- A slim shaft that takes the tool axis's drive through the hollow neck of a robot's wrist to a small mitre gear.
- Datum: front face of its ball bearing, positive toward the gear.
- Ball bearing 6901: bore 12 mm, −6 to 0. It holds the shaft endwise.
- Mitre gear: bore 10 mm, 3 mm key, 0.5 to 17, behind it a shim.
- Needle bearing HK1210: runs directly on a 12 mm shaft, −238 to −228.
- Sealing ring for 12 mm, −241 to −238. The shaft's rear end is pushed through its lip, which is 11.5 mm when free.
- Surrounding tube: 14 mm bore.
- Driving socket: female spline, module 0.8, 13 teeth, mouth at −256, 18 deep; allow 3.7 mm for length errors.
- Peak 12 N m, 2,500 rpm.
- 1,500 a year, in grease.

The needles settle the diameter: 12 mm, which also clears the tube by 1 mm. They run on the shaft itself, so that zone is induction hardened and ground. The rest is tempered 42CrMo4 bar, turned at both ends.

The rear end must pass a lip of 11.5 mm. Full spline teeth would measure 12 mm and cut it, so their crests are ground to 11.2. The spline enters the socket by 14 of its 18 mm, and the 4 left over cover the 3.7 mm of length error. Its flanks stay soft.

The weakest place is the relief behind the teeth, 8.2 mm across: 12,000 / 108 = 111 MPa in torsion, which the steel bears easily. The 12 mm length twists by about 1° at peak torque, the price of the narrow neck.

In front the shaft steps down to 10 mm for the gear. An M4 screw in its end pulls gear and shim against this step. The step is flush with the bearing's front face, so the bearing itself is not clamped: a circlip behind it keeps it at the shim with about 0.1 mm of play, as the groove is 1.1 mm wide and the ring 1 mm thick. The gear's thrust, which points to the rear, takes this up.

The part in build123d (millimetres):

```python
"""Quill. Z is its axis, positive toward the gear; the datum, the ball bearing's front face, lies at z = -30."""

import math
from dataclasses import dataclass
from functools import cache
from build123d import *

SHOULDER_OUT, SHOULDER_UP = 150, 565
LOWER_ARM = 870
ELBOW_OFFSET = 170
FOREARM = 1016
ARM_BACK, FOREARM_DOWN, HEAD_DOWN = 22.5, 58, 32
WORLD = Location()
SIDE = Plane.XZ.location
J2_AT = (-SHOULDER_OUT, SHOULDER_UP)
ARM = SIDE * Pos(*J2_AT) * Rot(0, 0, 90 - ARM_BACK)
ARM_TOP = ARM * Pos(LOWER_ARM, 0)
ELBOW = ARM_TOP * Rot(0, 0, 90 + ARM_BACK + FOREARM_DOWN)
WRIST = ELBOW * Pos(FOREARM, -ELBOW_OFFSET)
HEAD = WRIST * Rot(0, 0, HEAD_DOWN)
LEAD = 0.5
THREADS = {  # pitch, head, key, clearance hole, counterbore
    3: (0.5, 5.5, 2.5, 3.4, 6.5), 4: (0.7, 7, 3, 4.5, 8), 5: (0.8, 8.5, 4, 5.5, 10), 6: (1, 10, 5, 6.6, 11), 8: (1.25, 13, 6, 9, 14.5),
    10: (1.5, 16, 8, 11, 18), 12: (1.75, 18, 10, 13.5, 20), 16: (2, 24, 14, 17.5, 26), 20: (2.5, 30, 17, 24, 40)}
KEYS = {10: (3, 3, 1.8), 14: (5, 5, 3), 15: (5, 5, 3), 24: (8, 7, 4), 30: (5, 5, 3), 35: (10, 8, 5)}  # DIN 6885 width, height, depth; the 30 is another part's, with a smaller key than the standard's


def up(z):
    return Pos(0, 0, z)


def spun(angle):
    return Rot(0, 0, angle)


def polar(r, angle):
    return r * math.cos(math.radians(angle)), r * math.sin(math.radians(angle))


def corners_of(x0, x1, y0, y1, *radius):
    return [(x0, y0, *radius), (x1, y0, *radius), (x1, y1, *radius), (x0, y1, *radius)]


@dataclass(eq=False)
class Screws:
    """A pattern of screws. Their heads bear on the seats, and the tapped piece begins a grip below."""
    name: str
    d: int
    length: int
    grip: float
    seats: list
    sunk: float = 0  # height of the counterbore over the seat
    spot: float = 0  # diameter of a spot face on the tapped piece
    through: float = 0  # the tap drill goes on to this depth
    fine: float = 0
    spare: float = 2  # pitches that the tap goes past the screw's tip

    @property
    def pitch(self):
        return self.fine or THREADS[self.d][0]

    @property
    def tapped(self):
        return self.length - self.grip + self.spare * self.pitch

    @property
    def tap_drill(self):
        return round(self.d - self.pitch + 0.01, 1)

    @property
    def drilled(self):
        return self.through or self.tapped + 2 * self.pitch

    @property
    def copies(self):
        return [f"{self.name}-{k + 1}" for k in range(len(self.seats))]


@dataclass(frozen=True)
class Teeth:
    module: float
    count: int
    backlash: float = 0.1

    @property
    def r(self):
        return self.module * self.count / 2

    @property
    def tip(self):
        return self.r + self.module

    @property
    def root(self):
        return self.r - 1.25 * self.module


WRIST_SPUR = Teeth(1.5, 48, 0.05)
J6_MITRE = Teeth(2, 15, 0.02)
MITRE_TOE = 0.74
J6_SPLINE = Teeth(0.8, 13, 0.03)
WRIST_CENTRES = 2 * WRIST_SPUR.r
QUILL_KEY = (-21.5, 12)
QUILL_END = -300
SMALL_HUB = 30


def meshed(wheel, pinion, toward, turned=0):
    """How far a pinion that stands in that direction is turned to mesh."""
    return toward + 180 + 180 / pinion.count + (toward - turned) * wheel.count / pinion.count


NECK = WRIST * Plane((0, 0, 0), (0, 0, -1), (1, 0, 0)).location
SECOND_TURN = meshed(WRIST_SPUR, WRIST_SPUR, 0, 180 - HEAD_DOWN)
J6_WHEEL_MITRE = HEAD * Plane((WRIST_CENTRES, 0, 0), (0, 0, 1), (-1, 0, 0)).location * spun(180 / J6_MITRE.count + SECOND_TURN)


def chamfered(corners):
    """Corners (x, y), (x, y, radius) or (x, y, -chamfer), with the chamfers worked out."""
    out = []
    for before, (x, y, *size), after in zip(corners[-1:] + corners[:-1], corners, corners[1:] + corners[:1]):
        if size and size[0] < 0:
            out += [(x - size[0] * (u - x) / math.hypot(u - x, v - y), y - size[0] * (v - y) / math.hypot(u - x, v - y)) for u, v, *_ in (before, after)]
        else:
            out.append((x, y, *size))
    return out


def outline(corners, on=WORLD):
    corners = chamfered(list(corners))
    if sum(a[0] * b[1] - a[1] * b[0] for a, b in zip(corners, corners[1:] + corners[:1])) < 0:
        corners.reverse()
    with BuildSketch() as sketch:
        Polygon(*[c[:2] for c in corners], align=None)
        for x, y, *radius in corners:
            if radius:
                fillet(sketch.vertices().sort_by_distance((x, y, 0))[0], radius[0])
    return on * sketch.sketch


def section(corners, on=WORLD):
    """Half section (radius, height) of a round body."""
    return outline(corners, on * SIDE)


def half_tooth(teeth, r, pitch_r=None):
    """Half the angle that an involute tooth of 20 degrees takes at radius r."""
    pitch_r = pitch_r or teeth.r
    base = pitch_r * math.cos(math.radians(20))
    rolled = [math.tan(a) - a for a in (math.acos(base / pitch_r), math.acos(min(1, base / r)))]
    return math.degrees((math.pi * teeth.module / 2 - teeth.backlash) / (2 * pitch_r) + rolled[0] - rolled[1])


def toothed(teeth, on=WORLD, socket=False):
    """A spur gear's outline, or that of the splined socket that takes it."""
    if socket:
        teeth = Teeth(teeth.module, teeth.count, -teeth.backlash)
    root, tip = (teeth.r - teeth.module - 0.1, teeth.tip + 0.2) if socket else (teeth.root, teeth.tip + 0.05)
    foot = max(root, teeth.r * math.cos(math.radians(20)))
    foot = root if foot < root + 0.1 else foot
    step, edges = 360 / teeth.count, []
    for k in range(teeth.count):
        rise, fall, coming = [[polar(r, a * step + side * half_tooth(teeth, r)) for r in (root, foot, (2 * foot + tip) / 3, tip)] for a, side in ((k, -1), (k, 1), (k + 1, -1))]
        edges += [Edge.make_three_point_arc(*rise[1:]), Edge.make_line(rise[3], fall[3]), Edge.make_three_point_arc(*fall[1:]), Edge.make_line(fall[0], coming[0])]
        edges += [Edge.make_line(*flank[:2]) for flank in (rise, fall) if foot > root]
    face = Face(Wire(edges))
    return on * (face if face.normal_at().Z > 0 else -face)


def cut_teeth(teeth, z0, z1):
    extrude(up(z0) * Face(Wire.make_circle(teeth.tip + 2), [toothed(teeth).outer_wire()]), z1 - z0, dir=(0, 0, 1), mode=Mode.SUBTRACT)


def mitre_head(teeth):
    """Half section of a mitre gear's rim, its apex at the origin: heel, tip, toe and the floor inside the toe."""
    heel, tip = [(teeth.r + v * math.sqrt(0.5), -teeth.r + v * math.sqrt(0.5)) for v in (-1.75 * teeth.module, teeth.module)]
    return [heel, tip, *[(r * MITRE_TOE, z * MITRE_TOE) for r, z in (tip, heel)]]


def sink(profile, places, home):
    """Takes a round tool's half section away at each place."""
    with BuildPart() as tool:
        revolve(section(profile), Axis.Z)
    with Locations(*[home.inverse() * place for place in places]):
        add(tool.part, mode=Mode.SUBTRACT)


def drill_point(d, z):
    return [(d / 2, z), (0, z - 0.3 * d)]


def tap(home, *patterns):
    """Tapped holes, with their spot faces."""
    for s in patterns:
        top = [(0, 6), (s.spot / 2, 6), (s.spot / 2, 0), (s.d / 2, 0)] if s.spot else [(0, 1), (s.d / 2, 1)]
        sink([*top, (s.d / 2, -s.tapped), (s.tap_drill / 2, -s.tapped), *drill_point(s.tap_drill, -s.drilled)], [seat * up(-s.grip) for seat in s.seats], home)


def cut_groove(groove, outside):
    d, z, wide = groove
    revolve(section(corners_of(d / 2, outside, z, z + wide)), Axis.Z, mode=Mode.SUBTRACT)


def cut_keyseat(shaft, key):
    with Locations(up(key[0])):
        add(make_key(shaft, key[1]), mode=Mode.SUBTRACT)


QUILL_SPLINE = 17
QUILL_CREST = 5.6
J6_HEEL, *_, J6_FLOOR = J6_RIM = mitre_head(J6_MITRE)
QUILL_SCREW, J6_INPUT_SCREW = MITRE_SCREWS = [Screws(f"{name} screw", 4, 8, 1.5, [home * up(J6_FLOOR[1] + 1)]) for name, home in (("Quill", NECK), ("J6 input", J6_WHEEL_MITRE))]
QUILL = [(0, QUILL_END), (QUILL_CREST, QUILL_END, -1), (QUILL_CREST, QUILL_END + QUILL_SPLINE + 10), (6, QUILL_END + QUILL_SPLINE + 11.5), (6, -SMALL_HUB), (5, -SMALL_HUB),
         (5, J6_FLOOR[1] - 0.5, -LEAD), (0, J6_FLOOR[1] - 0.5)]
QUILL_GROOVES = [(11.5, -SMALL_HUB - 7.1, 1.1), (8.2, QUILL_END + QUILL_SPLINE, 10)]


@cache
def make_key(shaft, long):
    wide, high, deep = KEYS[shaft]
    with BuildPart() as key:
        with BuildSketch(Plane.YZ.offset(shaft / 2 - deep)):
            SlotOverall(long, wide, rotation=90)
        extrude(amount=high)
    return key.part


with BuildPart() as quill:
    revolve(section(QUILL), Axis.Z)
    for groove in QUILL_GROOVES:
        cut_groove(groove, 7)
    cut_teeth(J6_SPLINE, QUILL_END, QUILL_END + QUILL_SPLINE)
    cut_keyseat(10, QUILL_KEY)
    tap(NECK, QUILL_SCREW)

result = quill.part
```
